A mains power supply for a pool robot hangs on its caddy, outdoors, and must meet IP54. This part closes the case from behind. Heights are above the case's underside, which its feet hold 0.6 mm above the shelf's runners; depths are from the split, positive to the rear.

- The tower's wall lies 12 mm behind the split. Two hooks at ±75 mm have necks 8 mm wide, topping out at height 169, and heads from 166.5 to 175.5, at depths 5 to 8 mm. The case is lifted 7.5 mm to hang it.
- The front half has a 1.2 mm tongue, 1.3 mm inside the outline, reaching 4.8 mm past the split. It presses on a gasket 3 mm high and 1.8 mm wide. Below the hooks it crosses the case on the front's partition, between heights 152 and 153.2.
- A hand grip passes through the front half from height 168 to 195, 88 mm wide at its foot and 72 mm at its top, and must go on through the back.
- The front half's cored bosses end at depth −36, at −88, 0 and +88 mm across and heights 16 and 136.
- A 680 g power module needs four fixing points at ±76 mm across, ±28 mm about height 68, depth −3.5.

Mains parts inside call for a flame-rated plastic, so the back is moulded in PC-ABS V0, with a 2.5 mm wall.

A 2.1 mm groove follows the rim and crosses below the hanging slots, which leaves those slots outside the sealed room. Its floor lies 7 mm behind the split, so the tongue squeezes the gasket by 0.8 of 3 mm, or 27 %.

Six hollow bosses reach forward to the front's bosses. Screws go in from the rear, down wells that hide their heads, and draw the back up until the bosses meet. That leaves the rim 0.3 mm open and sets the gasket's squeeze. Four 8 mm posts carry the module 12 mm clear of the back wall.

The two slots, 9 × 14 mm, pass over the hooks' heads when the case is lifted and trap them when it drops. The weak spot is the plain joint between the facing bosses at the bottom of each well; only the pressed faces keep spray out there, so it needs a spray test.

The model, in FreeCAD:

```python
"""Supply back. x runs to the rear, with the split at x = 2; z runs up, with the case's underside at z = 148."""

import math
import FreeCAD as App
import Part
from FreeCAD import Vector

WALL = 3  # floor under the screws' heads
THIN = 2.5  # the case's wall
FINE = 0.6  # draft of bosses, bores and groove
PILOT = {2.9: 2.3, 3.5: 2.8, 4.2: 3.4, 4.8: 3.9}  # cored holes for thread-forming screws
CLEAR = {2.9: 3.4, 3.5: 4.2, 4.2: 5, 4.8: 5.6}
SHELF = 148
HANGER_Y = 75
HANGER_Z = 313
CASE_HEAD = [(-111, 233, 12), (111, 233, 12), (111, 305, 30), (48, 360, 55), (-48, 360, 55), (-111, 305, 30)]
CASE_FOOT = [(-106, SHELF, 7), (106, SHELF, 7), (107, 270, 7), (-107, 270, 7)]
CASE_SPLIT, CASE_BACK, CASE_MEET, CASE_GAP, PARTITION_Z = 2, 13, -34, 0.3, 301
GROOVE_FLOOR = 9
CASE_GRIP = [(-44, 316, 6), (44, 316, 6), (36, 343, 10), (-36, 343, 10)]
CASE_SCREWS = [(y, z) for y in (-88, 0, 88) for z in (164, 284)]
PSU_X = -1.5
PSU_Z = 216
PSU_HOLES = [(y, z) for y in (-76, 76) for z in (-28, 28)]


def slope(degrees):
    return math.tan(math.radians(degrees))


def rect(y0, y1, z0, z1, r=0):
    return [(y0, z0, r), (y1, z0, r), (y1, z1, r), (y0, z1, r)]


def centred(w, h, r=0, y=0, z=0):
    return rect(y - w / 2, y + w / 2, z - h / 2, z + h / 2, r)


def outline(corners, inset=0, x=0):
    """A closed outline at x through convex, counterclockwise corners (y, z, radius), moved inward by inset."""
    points = [Vector(x, y, z) for y, z, _ in corners]
    turns = []
    for k, (p, (_, _, r)) in enumerate(zip(points, corners)):
        a = (p - points[k - 1]).normalize()
        b = (points[(k + 1) % len(points)] - p).normalize()
        half = a.getAngle(b) / 2
        p = p + Vector(1, 0, 0).cross(a + b) * (inset / (1 + a.dot(b)))
        radius = max(r - inset, 0.4) if r else 0
        reach = radius * math.tan(half)
        middle = p + (b - a).normalize() * (radius * (1 / math.cos(half) - 1))
        turns.append((p - a * reach, middle, p + b * reach))
    edges = []
    for (start, middle, end), following in zip(turns, turns[1:] + turns[:1]):
        if (end - start).Length > 1e-6:
            edges.append(Part.Arc(start, middle, end).toShape())
        edges.append(Part.LineSegment(end, following[0]).toShape())
    return Part.Wire(edges)


def round_end(solid, x, radius):
    """The solid with the edges of its face at x rounded."""
    rim = [e for e in solid.Edges if all(abs(v.X - x) < 1e-4 for v in e.Vertexes)]
    return solid.makeFillet(radius, rim) if radius else solid


def prism(corners, x0, x1, draft=0, inset=0, edge=0):
    """An extrusion from x0, where it has its size, to x1, narrowing by the draft; edge rounds that end."""
    foot = outline(corners, inset, x0)
    if draft:
        solid = Part.makeLoft([foot, outline(corners, inset + abs(x1 - x0) * slope(draft), x1)], True, True)
    else:
        solid = Part.Face(foot).extrude(Vector(x1 - x0, 0, 0))
    return round_end(solid, x1, edge)


def peg(d, x0, x1, draft=0, at=(0, 0)):
    """A round boss or hole of diameter d at x0, narrowing toward x1 by the draft."""
    seat = Vector(x0, *at)
    way = Vector(math.copysign(1, x1 - x0), 0, 0)
    height = abs(x1 - x0)
    if draft:
        return Part.makeCone(d / 2, d / 2 - height * slope(draft), height, seat, way)
    return Part.makeCylinder(d / 2, height, seat, way)


def pilot(screw, mouth, floor, at):
    """A cored hole for a thread-forming screw, with its size at half its depth."""
    return peg(PILOT[screw] + abs(floor - mouth) * slope(FINE), mouth, floor, FINE, at)


def case_band(outer, inner, x0, x1, draft=FINE):
    """A closed band round the electrics, along the rim and the partition, between two distances from the outside."""
    def room(inset, lean):
        both = prism(CASE_HEAD, x0, x1, lean, inset).fuse(prism(CASE_FOOT, x0, x1, lean, inset))
        return both.common(prism(rect(-200, 200, 100, PARTITION_Z + 1.5), x0, x1, lean, inset))

    return room(outer, draft).cut(room(inner, -draft))


def case_slots(x0, x1):
    return [prism(centred(9, 14, 0.5, y, HANGER_Z - 2.6), x0, x1) for y in (-HANGER_Y, HANGER_Y)]


def case_back(inset=0):
    x0 = CASE_SPLIT + CASE_GAP - (1 if inset else 0)
    head, foot = [prism(corners, x0, CASE_BACK - inset, 2, inset, edge=3.2 - inset) for corners in (CASE_HEAD, CASE_FOOT)]
    return head.fuse(foot).cut(prism(CASE_GRIP, CASE_SPLIT - 2, CASE_BACK + 1, -3, -inset))


back = case_back().cut(case_back(THIN))
back = back.fuse(case_band(-0.2, 4.6, CASE_BACK - 2, CASE_SPLIT + CASE_GAP).common(case_back(0.6))).removeSplitter()
back = back.cut(case_band(1.15, 3.25, CASE_SPLIT, GROOVE_FLOOR))

bosses = [peg(14.4, CASE_BACK - 1, CASE_MEET, FINE, p) for p in CASE_SCREWS]
bosses += [peg(8, CASE_BACK - 1, PSU_X, FINE, (y, PSU_Z + z)) for y, z in PSU_HOLES]
back = back.fuse(bosses).removeSplitter()

bores = [peg(9.8, CASE_BACK + 1, CASE_MEET + WALL, FINE, p) for p in CASE_SCREWS]
holes = [peg(CLEAR[4.2], CASE_MEET + WALL + 1, CASE_MEET - 1, at=p) for p in CASE_SCREWS]
back = back.cut(bores).cut(holes)

pilots = [pilot(3.5, PSU_X - 1, CASE_BACK - 2, (y, PSU_Z + z)) for y, z in PSU_HOLES]
back = back.cut(pilots + case_slots(CASE_SPLIT + 4, CASE_BACK + 1))

result = back.removeSplitter()
Part.show(result)
```
